Each of two robot joints is set to zero by a key pushed by hand into two slots, one on either side of the joint's 1 mm gap. Between uses the key is screwed to the arm, so that it can't be lost.

- Slots: 4.5 mm wide, 6 mm high on each side of the gap. They reach 5 mm in from a diameter of 169 mm at one joint and 135 mm at the other, and end in a full radius.
- Angular play at zero: below 0.02°.
- Storage: a flat with two M4 threads 16 mm apart, in a pocket 40 mm wide. The pocket's nearest edge is 7 mm above the line of the screws.
- Load: hand force only. Stored in the open, in factory air.
- 600 a year; the same key should serve both joints.

Only the thickness has to be accurate. The block is laser-cut from mild steel and ground on both faces to 4.492 mm, which leaves 0.008 mm in each of the two slots. The joint can therefore move 0.008 mm either way, 0.016 mm in all. At the smaller joint, 3 mm in, that is 0.016 / 64.5 rad, or 0.014°, within the 0.02° asked for. A key of 4.48 mm would leave 0.04 mm in all, or 0.036°, and miss it. So the grinding must hold ±0.003 mm: at 4.489 mm the joint moves 0.022 mm in all, or 0.0195°. That counts on slots of 4.5 mm; whatever they are wider adds to the play.

It is 11 mm high, so it spans the 1 mm gap and takes up to 5 mm of each slot. In its pocket it stays 1.5 mm below the upper edge. The length of 28 mm gives fingers something to hold while the end is in the slots. Its flat end stops where the slots' round ends begin, some 3 mm in, which is enough for a key that carries no torque.

Corners of 3 mm lead it in by height only, where the slots leave 2 mm anyway. Across the thickness, where the fit is close, sharp ends would catch on the slots' edges, so the outline is chamfered by 0.3 mm on both faces after grinding. Two 4.5 mm holes, 16 mm apart, take the storage screws. Blackening, kept oiled, protects it without a coating thick enough to spoil the fit; dry, it would soon rust.

CAD program (build123d, mm):

```python
"""Zero block. A ground key, kept in its pocket: put end on into a joint's two zero slots, it sets the joint for mastering."""

import math
from build123d import *

CLEAR = {3: 3.4, 4: 4.5, 5: 5.5}
ZERO_KEY = 4.5
ZERO_BLOCK, ZERO_SPAN = (28, 11, ZERO_KEY - 0.008), 16  # the play counts twice, once in each slot
ZERO_EDGE = 0.3  # chamfer round both ground faces, which leads the ends into the slots
HIGH = (Align.CENTER, Align.CENTER, Align.MAX)


def inset(corners, by):
    """Anticlockwise corners (x, y, radius), drawn in all round."""
    moved = []
    for before, (x, y, r), after in zip(corners[-1:] + corners[:-1], corners, corners[1:] + corners[:1]):
        u, v = (Vector(x, y) - Vector(*before[:2])).normalized(), (Vector(*after[:2]) - Vector(x, y)).normalized()
        shift = Vector(-u.Y - v.Y, u.X + v.X) * (by / (1 + u.dot(v)))
        moved.append((x + shift.X, y + shift.Y, r and max(r - math.copysign(1, u.cross(v).Z) * by, 1)))
    return moved


def rounding(before, corner, after, radius):
    """Where an arc of that radius leaves the first leg of a corner, its middle, and where it meets the second."""
    u, v = (before - corner).normalized(), (after - corner).normalized()
    half = math.acos(u.dot(v)) / 2
    leg = radius / math.tan(half)
    return corner + u * leg, corner + (u + v).normalized() * (radius / math.sin(half) - radius), corner + v * leg


def outline(corners, by=0):
    """The face inside rounded corners."""
    corners = inset(corners, by)
    points = [Vector(*c[:2]) for c in corners]
    arcs = [rounding(a, p, b, c[2]) for a, p, b, c in zip(points[-1:] + points[:-1], points, points[1:] + points[:1], corners)]
    edges = []
    for corner, arc, following in zip(corners, arcs, arcs[1:] + arcs[:1]):
        if corner[2]:
            edges.append(Edge.make_three_point_arc(*arc))
        edges.append(Edge.make_line(arc[2], following[0]))
    return Face(Wire(edges))


def both(half):
    return [(x, -y, r) for x, y, r in half] + half[::-1]


def oblong(wide, high, corner):
    return [(-wide / 2, high / 2, corner), (wide / 2, high / 2, corner)]


def plan(z, half, by=0):
    return outline(both(half), by).moved(Pos(Z=z))


def drill(*patterns):
    """Cuts holes from the part that is being built."""
    for holes in patterns:
        with Locations(holes.places()):
            Cylinder(holes.d / 2, holes.depth, align=HIGH, mode=Mode.SUBTRACT)
            if holes.drill_depth > holes.depth:
                Cylinder(holes.drill / 2, holes.drill_depth, align=HIGH, mode=Mode.SUBTRACT)


def cut_flat(face, thickness, *patterns):
    with BuildPart() as piece:
        extrude(face, thickness, dir=(0, 0, 1))
        drill(*patterns)
    return piece.part


def blank(outside, inside=None, **holes):
    """A flat outline with a window and round holes, given as name=(spots, diameter)."""
    with BuildSketch() as flat:
        add(outside)
        if inside:
            add(inside, mode=Mode.SUBTRACT)
        for spots, d in holes.values():
            with Locations(*spots):
                Circle(d / 2, mode=Mode.SUBTRACT)
    return flat.face()


def zero_block_blank():
    return blank(plan(0, oblong(*ZERO_BLOCK[:2], 3)), screws=([(ZERO_SPAN / 2, 0), (-ZERO_SPAN / 2, 0)], CLEAR[4]))


with BuildPart() as block:
    add(cut_flat(zero_block_blank(), ZERO_BLOCK[2]))
    ground = block.faces().sort_by(Axis.Z)
    chamfer([edge for face in (ground[0], ground[-1]) for edge in face.outer_wire().edges()], ZERO_EDGE)

result = block.part
```
